- Base for the steel socket that receives a trailer's coupling tower; it ties the socket to an aluminium deck.
- Datum: socket axis, on the deck's surface; y forward.
- Deck: a slot 98 mm wide and 6 mm high under two lips, with a 77 mm opening between them. The deck is unsupported over 92 mm across.
- In the deck: 8 mm dowels at y = −15 and +15, and an M6 thread on the axis.
- Through the lips: M4 screws at x = ±43.5, y = ±28, reaching down almost to the deck.
- On top: a tube, 60 mm outside and 50 mm inside, welded all round, and within it a 49 mm seat pad.
- Loads: 4,400 N down through the pad; 2,900 N rearward, 26 mm above the deck.
- Outdoors, wet. 1,000 a year.

The plate has to slide in under the lips, carry a weld and pass on both loads. Mild steel S235 welds readily, and 5 mm leaves 1 mm of height in the slot. If the plate alone spanned the 92 mm, the proof load would bend it with 2,200 × 35.6 = 78 N·m. Across the three holes 96 mm of its 120 mm length remains, which gives 195 MPa, under the yield of 235.

It is laser-cut, 97 mm wide for 0.5 mm a side. The rear dowel has a round 8 mm hole and takes the pull: 2,900 / (8 × 5) = 73 MPa of bearing pressure. The front one has a slot 9 mm long and 8.05 wide, so it only stops the plate turning, and weld distortion along y does no harm. Both are finished by milling. Four 5.5 mm notches clear the lip screws, and a 6.6 mm hole passes the M6. Zinc plating follows the weld.

The model, in OpenSCAD:

```openscad
// Socket plate.

$fn = 96;

PLATE_T = 5;
SOCKET_PLATE = [97, 120];
SOCKET_PLATE_R = 3;
SOCKET_SCREW_X = 43.5;
SOCKET_SCREW_Y = 28;
PLATE_DOWEL = 8;
PLATE_DOWELS = [for (s = [-1, 1]) [0, s * 15]];  // the rear one takes the pull; the pad's screw clamps the plate on the deck
DOWEL_SLOT = [PLATE_DOWEL + 1, PLATE_DOWEL + 0.05];  // the front one clocks the plate in this slot, whatever the weld draws
CLEARANCE_5 = 5.5;
CLEARANCE_6 = 6.6;
eps = 0.01;

// A slot along x, centred, with its length taken between the arcs' centres.
module slot(length, width) {
    hull()
        for (s = [-1, 1])
            translate([s * length / 2, 0])
                circle(d = width);
}

// The screws in the deck's lips stand in its four notches.
module socket_plate_outline() {
    notch = SOCKET_PLATE[0] / 2 - SOCKET_SCREW_X;
    difference() {
        offset(r = SOCKET_PLATE_R)
            square([SOCKET_PLATE[0] - 2 * SOCKET_PLATE_R, SOCKET_PLATE[1] - 2 * SOCKET_PLATE_R], center = true);
        for (x = [-1, 1], y = [-1, 1])
            translate([x * SOCKET_PLATE[0] / 2, y * SOCKET_SCREW_Y])
                slot(2 * notch, CLEARANCE_5);
    }
}

module plate() {
    difference() {
        linear_extrude(PLATE_T)
            socket_plate_outline();
        translate([0, 0, -eps])
            linear_extrude(PLATE_T + 2 * eps) {
                circle(d = CLEARANCE_6);
                translate(PLATE_DOWELS[0])
                    circle(d = PLATE_DOWEL);
                translate(PLATE_DOWELS[1])
                    rotate(90)
                        slot(DOWEL_SLOT[0] - DOWEL_SLOT[1], DOWEL_SLOT[1]);
            }
    }
}

plate();
```
